The front of a toy drive unit must close it, carry 8 mm bricks and hold a circuit board, and no screw may show. With heights from the front axle and depths from the front face, the housing's opening is 40 mm wide from -15.0 to 56.6, with grooves 1.6 to 3.2 deep behind its upper and lower edges and side pegs 5 high at 12, 27 and 39, ending 5 deep. The housing is two shells that close from the sides; at axle height each has an anchor block 7.8 high, which starts 0.1 behind the face and reaches in to 14.8 from the middle. The board lies 5.0 deep on two 1.7 x 4.5 screws 12 to each side at 20, with a button of 6.2 at 36, lamps 7.5 beside it and a micro-USB socket at 28. At -x, the unit's own right, an ear of the board reaches 18.0 from the middle between 44.8 and 54 and carries a second charging socket that opens sideways; three plugs go into the board's back at 50.4. An inner frame offers a tab 1.6 thick from -8 to 6, and 100,000 are made a year.

Bricks pull on this panel, so it has to be locked on all four sides without screws. I mould it in ABS, 1.6 mm thick, with a tongue along the top and bottom for the grooves and a flange 1.3 thick down each side. The housing's pegs pass through windows in the flanges as it closes, and then the panel can't come forward. The windows cost two slides in the tool.

A small socket grips the frame's tab and holds the panel until the housing is shut.

28 studs stand in rows 8 mm apart round button, lamps and charging socket. The button's hole is 6.5, and the plug gets a window of 8.6 x 3.8.

The board's two bosses reach 5.0 deep with 1.35 pilots that stop 1.0 short of the face. Two more posts near its top take the push when leads are plugged in from behind.

The part in build123d (millimetres):

```python
"""Front cover."""

import math
from collections import namedtuple
from functools import cache
from build123d import *

PITCH = 8.0
GAP = 0.2  # between two neighbours
STUD_D = 4.88
STUD_H = 1.7
STUD_BORE = 3.0
SKIN = 1.2  # wall round the tab's socket, and end wall of the shells' anchor blocks
LAND = 3.0  # depth of the tab's socket, that has no draft
DRAFT = 0.6
LEAN = math.tan(math.radians(DRAFT))
LEAD_IN = 0.3
CASE_W = 40.0
CASE_TOP = 60.0
CASE_BOTTOM = -18.4
CASE_WALL = 1.6
CASE_INNER = CASE_W / 2 - CASE_WALL
COVER_EDGE = 3.4  # of the shells, above and below the cover
TONGUE = (1.6, 3.2)  # the cover's tongues, from and to
FLANGE = (16.9, 18.2, 7.0)  # along each side of the cover: from and to x, depth
LOCKS_Z = (12.0, 27.0, 39.0)  # the shells' pegs pass through the flanges here
LOCK = (5.0, 5.0)  # height, depth
COVER_RIBS = (20.0, 44.0)
TAB_Z = (-8.0, 6.0)  # the frame's web ends in a tab, on which the cover is pressed
BUTTON_Z = 4.5 * PITCH
BUTTON_D = 6.2
SEAM_X = 5.2
LAMP_X = 7.5
PORT_Z = 3.5 * PITCH
PORT_WINDOW = (8.6, 3.8)
RECESS = 0.6  # round the port, and of the two squares below it
BOARD_Y = 5.0
BOARD_Z = (7.0, 54.0)
BOARD_EAR = (CASE_INNER - 2 * GAP, 9.2, 0.8)  # it carries the side port: reach from the middle, height, radius of its corners
BOARD_SCREWS = [(x, COVER_RIBS[0]) for x in (-12.0, 12.0)]
BOARD_SCREW = (1.7, 4.5, 1.35)  # diameter, length, pilot hole
PLUG_Z = 50.4
BOARD_RESTS = [(x, PLUG_Z) for x in (-5.0, 5.0)]
WEB = 1.6
Z = Vector(0, 0, 1)
Port = namedtuple("Port", "kind at way length")  # a stud: where it starts, and how it runs


def port(kind, at, way=Z, length=STUD_H):
    return Port(kind, tuple(Vector(at)), tuple(way), length)


def element(builder, *ports):
    """The finished piece, with the places where others plug into it."""
    part = builder.part
    part.ports = [one for some in ports for one in (some if isinstance(some, list) else [some])]
    return part


def box(xs, ys, zs, mode=Mode.ADD):
    with Locations(tuple(sum(span) / 2 for span in (xs, ys, zs))):
        Box(*(abs(span[1] - span[0]) for span in (xs, ys, zs)), mode=mode)


def turned(profile, at=(0, 0, 0), way=Z, mode=Mode.ADD):
    """Revolves (radius, height) points about a line."""
    frame = Plane(at, z_dir=way)
    with BuildSketch(Plane(at, x_dir=frame.x_dir, z_dir=-frame.y_dir)) as section:
        with BuildLine():
            Polyline(*profile, close=True)
        make_face()
    revolve(section.sketch, Axis(at, way), mode=mode)


def rod(d, start, end, at=(0, 0, 0), way=Z, mode=Mode.ADD, draft=False):
    """A round from start to end along a line; with draft it is d across at its end and wider at its start."""
    wider = abs(end - start) * LEAN * draft
    turned([(0, start), (d / 2 + wider, start), (d / 2, end), (0, end)], at, way, mode)


@cache
def stud(hollow, sunk):
    bore = STUD_BORE / 2 * hollow
    with BuildPart() as knob:
        turned([(bore, -sunk), (STUD_D / 2, -sunk), (STUD_D / 2, STUD_H - LEAD_IN), (STUD_D / 2 - LEAD_IN, STUD_H), (bore, STUD_H)])
    return knob.part


def studs(points, high, hollow=False):
    if points:
        with Locations(*[(x, y, high) for x, y in points]):
            add(stud(hollow, 0))
    return [port("stud", (x, y, high)) for x, y in points]


@cache
def make_front_cover():
    """x across, y up and z forward from the front face."""
    half, low, high = CASE_W / 2 - GAP / 2, CASE_BOTTOM + COVER_EDGE + 0.1, CASE_TOP - COVER_EDGE - 0.1
    inner, outer, deep = FLANGE
    rows = lambda *numbers: [(n + 0.5) * PITCH for n in numbers]
    with BuildPart() as piece:
        with BuildSketch():
            with Locations((0, (low + high) / 2)):
                Rectangle(2 * half, high - low)
            with GridLocations(2 * half, 0, 2, 1):  # notches for the shells' anchor blocks
                Rectangle(2 * (half - 2 * PITCH + SKIN + 0.1), PITCH, mode=Mode.SUBTRACT)
        extrude(amount=-CASE_WALL)
        for edge, way in ((low, -1), (high, 1)):
            box((-outer, outer), (edge - way * 1.4, edge + way * 1.4), (-TONGUE[1] - 0.03, 0.03 - TONGUE[0]))
        with BuildSketch(Plane.XY.offset(-CASE_WALL)):  # flanges
            with Locations((0, sum(BOARD_Z) / 2 - 1)), GridLocations(inner + outer, 0, 2, 1):
                Rectangle(outer - inner, BOARD_Z[1] - BOARD_Z[0] + 1)
        extrude(amount=CASE_WALL - deep, taper=DRAFT)
        for y in LOCKS_Z:
            box((-half, half), (y - LOCK[0] / 2 - 0.1, y + LOCK[0] / 2 + 0.1), (-LOCK[1] - 0.05, -CASE_WALL), Mode.SUBTRACT)
        box((-half, 0), (BOARD_Z[1] - BOARD_EAR[1] - 1.5 * GAP, BOARD_Z[1]), (-deep, -CASE_WALL), Mode.SUBTRACT)  # the flange at -x ends below the board's ear
        for y in COVER_RIBS:
            box((-inner - 0.4, inner + 0.4), (y - 0.5, y + 0.5), (-2 * CASE_WALL, -CASE_WALL))
        with BuildSketch(Plane.XY.offset(-CASE_WALL)):  # a socket holds it on the frame's tab until the shells close
            with Locations((0, sum(TAB_Z) / 2)):
                Rectangle(WEB + 2 * SKIN, TAB_Z[1] - TAB_Z[0] + 2 * SKIN)
                Rectangle(WEB - 0.06, TAB_Z[1] - TAB_Z[0] - 0.06, mode=Mode.SUBTRACT)
        extrude(amount=-LAND)
        rim = faces(Select.LAST).sort_by(Axis.Z)[0]
        chamfer(rim.inner_wires()[0].edges(), LEAD_IN)
        with BuildSketch():
            with Locations((0, PORT_Z)):
                RectangleRounded(12, 6.4, 2)
            with Locations((0, *rows(1))), GridLocations(4 * PITCH, 0, 2, 1):
                Rectangle(3.0, 3.4)
        extrude(amount=-RECESS, mode=Mode.SUBTRACT)
        with BuildSketch(Plane.XZ.offset(-BUTTON_Z)):  # seams beside the button
            with GridLocations(2 * SEAM_X, 0, 2, 1):
                Polygon((-0.2, 0), (0, -0.2), (0.2, 0), align=None)
        extrude(amount=PITCH / 2, both=True, mode=Mode.SUBTRACT)
        top = studs([(x * PITCH, y) for x in (-0.5, 0.5) for y in rows(5, 6)] + [(x * PITCH, y) for x in (-1.5, -0.5, 0.5, 1.5) for y in rows(-1, 0)], 0)
        top += studs([(x * PITCH, y) for x in (-1, 0, 1) for y in rows(1, 2)] + [(x * PITCH, y) for x in (-2, 2) for y in rows(2, 3, 4)], 0)
        top += studs([(x * PITCH, y) for x in (-2, 2) for y in rows(5, 6)], 0, hollow=True)
        with BuildSketch():
            with Locations((0, BUTTON_Z)):
                Circle(BUTTON_D / 2 + 0.15)
                with GridLocations(2 * LAMP_X, 0, 2, 1):
                    Rectangle(1.4, 4.0)
            with Locations((0, PORT_Z)):
                RectangleRounded(*PORT_WINDOW, 0.8)  # micro-USB B
        extrude(amount=-CASE_WALL, mode=Mode.SUBTRACT)
        for x, y in BOARD_SCREWS:
            rod(2.4 * BOARD_SCREW[0], -CASE_WALL, -BOARD_Y, (x, y, 0), draft=True)
            rod(BOARD_SCREW[2], -BOARD_Y, -1.0, (x, y, 0), mode=Mode.SUBTRACT)
        for x, y in BOARD_RESTS:  # they take the push of the plugs
            rod(1.8, -CASE_WALL, -BOARD_Y, (x, y, 0), draft=True)
    return element(piece, top)


result = make_front_cover()
```
